- The pin that ends a robot's slewing. It trails along an arc of radius 305, 29° each way.
- Datum: underside of a 12 mm cover plate.
- Above: the cover's slot, 32.3 wide. A 12 mm thick shoe with a 24.4 hole slides in it, and a 40 mm washer on top spans it.
- Below: a groove about 42 wide in the base casting, from 72 to 93 down.
- Hit by: a 46 mm steel tube, square to the pin, its middle 44 below the datum. It pushes with 170 kN as it folds, after a first peak of 210.
- The pin must survive the hit and can't be allowed to lift out.
- Oil mist, some scale.
- 100 a year.

At the peak, 210 kN bends this pin between the cover and the groove, supports some 87 mm apart. The top takes about 89 kN, which shears its 24 mm journal round the thread with 240 MPa. With the push spread over the tube's 46 mm, a 40 mm pin sees roughly 3.3 kN m, or 520 to 550 MPa. That calls for tempered 42CrMo4. It is turned from bar in its tempered state, so nothing distorts afterwards.

The lower end reaches 90 down, which gives 18 mm of hold in the groove and 3 mm over its floor. The 40 mm body ends just under the cover and can't rise through the 32.3 slot. A short 31 mm collar reaches into the slot and carries the shoe, and the journal fits its hole. An M10 thread, 16 deep, takes the screw that holds shoe and washer, so the pin can't drop either. It is blackened.

CAD program (build123d, mm):

```python
"""Trailing stop."""

import math
from collections import namedtuple
from build123d import *

X = Vector(1, 0, 0)
Z = Vector(0, 0, 1)
Round = namedtuple("Round", "start outside inside", defaults=((),))
Cut = namedtuple("Cut", "kind at out d depth pitch sink", defaults=(0, 0))
COARSE = {3: 0.5, 4: 0.7, 5: 0.8, 6: 1, 8: 1.25, 10: 1.5, 12: 1.75, 16: 2, 20: 2.5, 24: 3}
LEAD_IN = 0.5


def tapped(spots, out, d, depth, pitch=None):
    return [Cut("tap", Vector(p), out, d, depth, pitch or COARSE[d]) for p in spots]


def polar(radius, angle):
    return radius * math.cos(math.radians(angle)), radius * math.sin(math.radians(angle))


TOWER = (190, 400)
TOWER_COVER = (152, TOWER[1] + 6, 12)
STOP_PIN = Round(-90, [(40, -0.6), (31, 0.5), (24, TOWER_COVER[2])])  # it bears in the cover's slot and in a groove of the base
STOP_PIN_CUTS = tapped([(0, 0, STOP_PIN.outside[-1][1])], Z, 10, 16)


def outline(points, plane=Plane.XY):
    return plane * Face(Wire.make_polygon([(*p, 0) for p in points]))


def half_section(points):
    """(radius, z) points as a face to revolve about z."""
    return outline(points, Plane.XZ)


def spun(points, plane=Plane.XY):
    return plane.location * Solid.revolve(half_section(points), 360, Axis.Z)


def wall_line(start, steps, side):
    """The outer (side 1) or inner (side -1) line of a turned shape, with a lead-in on each edge."""
    corners = []
    for k, (d, end, *_) in enumerate(steps):
        r, begin = d / 2, steps[k - 1][1] if k else start
        for z, way, other in ((begin, 1, k - 1), (end, -1, k + 1)):
            drop = side * (r - steps[other][0] / 2) if 0 <= other < len(steps) else 9
            groove = 0 < other < len(steps) - 1 and side * (steps[other - way][0] - steps[other][0]) > 0
            edge = [(r - side * LEAD_IN, z), (r, z + way * LEAD_IN)][::way]
            corners += edge if r and drop > 1.5 * LEAD_IN and not groove else [(r, z)]
    return [p for k, p in enumerate(corners) if not k or p != corners[k - 1]]


def turned(shape):
    """The half section of a Round."""
    inside = wall_line(shape.start, shape.inside or [(0, shape.outside[-1][1])], -1)
    return half_section(wall_line(shape.start, shape.outside, 1) + inside[::-1])


def pilot_drill(cut):
    """Diameter and depth of the drill that goes ahead of a tap or a reamer."""
    if cut.kind == "tap":
        d = cut.d - cut.pitch
        return (round(d + 0.01, 1) if d < 13 else round(2 * d) / 2), cut.depth + (3 if d <= 25 else 2) * cut.pitch
    if cut.kind == "ream":
        return cut.d - (0.2 if cut.d <= 13 else 0.5), cut.depth + 1
    return cut.d, cut.depth


def machine(cuts):
    """Takes the holes and seats out of the piece that is being built."""
    for kind in ("spot", "pocket", "seat", "ream", "drill", "tap"):
        tools = []
        for cut in (c for c in cuts if c.kind == kind):
            r, (d, depth) = cut.d / 2, pilot_drill(cut)
            points = [(0, 0), (r + cut.sink, 0)] + [(r, -cut.sink)] * bool(cut.sink)
            points += [(r, -cut.depth)] + [(d / 2, -cut.depth), (d / 2, -depth)] * (kind in ("tap", "ream"))
            point = 0.3 * d if kind in ("drill", "tap", "ream") and d <= 25 else 0
            tools.append(spun(points + [(0, -depth - point)], Plane(cut.at, z_dir=cut.out)))
        if tools:
            add(tools, mode=Mode.SUBTRACT)


def belt_line(circles, grow=0):
    """Round a convex set of circles (x, y, r), anticlockwise: each one's centre, radius and the angles at which the line meets and leaves it."""
    mx, my = (sum(c[i] for c in circles) / len(circles) for i in (0, 1))
    circles = sorted(circles, key=lambda c: math.atan2(c[1] - my, c[0] - mx))
    leave = [math.degrees(math.atan2(b[1] - a[1], b[0] - a[0]) - math.acos((a[2] - b[2]) / math.dist(a[:2], b[:2]))) for a, b in zip(circles, circles[1:] + circles[:1])]
    return [(Vector(x, y), r + grow, leave[k - 1], leave[k - 1] + (leave[k] - leave[k - 1]) % 360) for k, (x, y, r) in enumerate(circles)]


def hull(circles, plane=Plane.XY, grow=0):
    arcs = [Edge.make_three_point_arc(*(c + Vector(polar(r, t)) for t in (a, (a + b) / 2, b))) for c, r, a, b in belt_line(circles, grow)]
    return plane * Face(Wire([e for a, b in zip(arcs, arcs[1:] + arcs[:1]) for e in (a, Edge.make_line(a @ 1, b @ 0))]))


def key_shape(key, shaft, z):
    """A parallel key in its seat on the +x side of a shaft."""
    half = (key.length - key.width) / 2
    return Solid.extrude(hull([(0, z - half, key.width / 2), (0, z + half, key.width / 2)], Plane.YZ.offset(shaft / 2 - key.sunk)), X * key.height)


shape = STOP_PIN
cuts = STOP_PIN_CUTS
keys = ()

with BuildPart() as piece:
    revolve(turned(shape), Axis.Z)
    machine(cuts)
    for key in keys:
        add(key_shape(*key), mode=Mode.SUBTRACT)

result = piece.part
```
